At the rear end of a lance's middle tube sits a piston that keeps powder out of the gap to the outer tube, and guides the stage as it is pulled out by hand. Datum is the middle tube's rear end; that tube is 18 mm outside and 16 mm inside. The outer tube's bore is 20 mm, in carbon. The seal is a 17 × 1.5 mm O-ring.

Closed, the piston's rear face meets a stop 10 mm behind the datum. Its front step, level with the tube's end, stops the next stage, whose own piston is 15.8 mm across. Powder in nitrogen at 12 bar flows through the middle and should be throttled as little as possible. The yearly run is 100 pieces.

Brass slides well on a carbon bore and doesn't rust in damp powder. The part is round throughout, so it is turned, bored and grooved from bar.

Its 10 mm head fills the space between tube end and stop. The outside is 19.8 mm, 0.1 mm clear all round. The groove is 17.5 mm in diameter and 2 mm wide: the O-ring is squeezed by 0.25 mm, enough to wipe the bore but still easy to pull by hand.

A skirt reaches 20 mm over the tube and is bonded there. It is only 0.85 mm thick, because that is all the gap allows, but its length steadies the stage. Gas pressure presses the head against the tube's end, so the glue doesn't carry that load. But the O-ring's drag as the stage is pulled out, and the next stage landing on the step, push the piston off the tube, and there only the glue holds it. The bond must therefore cover the whole skirt: π × 18 × 20 mm is 1130 mm², which holds 1.1 kN at a shear stress of only 1 MPa.

The passage is 14 mm. That leaves a step 1 mm wide for the next stage's piston to land on; a wider passage would take that away.

The model, in FreeCAD:

```python
"""Middle piston."""

import FreeCAD as App
import Part
from FreeCAD import Vector

BOTH = (-1, 1)
BOND = 0.1  # a bonded or clamped socket is this much over its tube
STAGE_D = (22, 18, 14)
STAGE_WALL = 1
PISTON_L = 10
GUIDE_IN = 20
SLIDE_PLAY = 0.2
SEAL_CORD, SEAL_W, SEAL_SQUEEZE = 1.5, 2, 0.25


def spin(profile):
    """Revolves a half section of (radius, place along the axis)."""
    points = [Vector(r, 0, z) for r, z in profile]
    face = Part.Face(Part.makePolygon(points + points[:1]))
    return face.revolve(Vector(0, 0, 0), Vector(0, 0, 1), 360)


def stage_bore(k):
    return STAGE_D[k] - 2 * STAGE_WALL


def seal_groove(k):
    """Diameter and both flanks of the groove for a piston's O-ring."""
    return stage_bore(k - 1) - 2 * (SEAL_CORD - SEAL_SQUEEZE), [(s * SEAL_W - PISTON_L) / 2 for s in BOTH]


def piston_section(k):
    """Bonded over a stage's rear end; its O-ring keeps the powder from between the tubes and wipes the bore."""
    r = (stage_bore(k - 1) - SLIDE_PLAY) / 2
    socket = (STAGE_D[k] + BOND) / 2
    way = stage_bore(k) / 2 - 1
    groove, (start, end) = seal_groove(k)
    return [(way, -PISTON_L), (r - 0.3, -PISTON_L), (r, 0.3 - PISTON_L),
            (r, start), (groove / 2, start), (groove / 2, end), (r, end),
            (r, GUIDE_IN - 0.2), (r - 0.2, GUIDE_IN),
            (socket + 0.2, GUIDE_IN), (socket, GUIDE_IN - 0.2), (socket, 0), (way, 0)]


piston = spin(piston_section(1))

result = piston
Part.show(result)
```
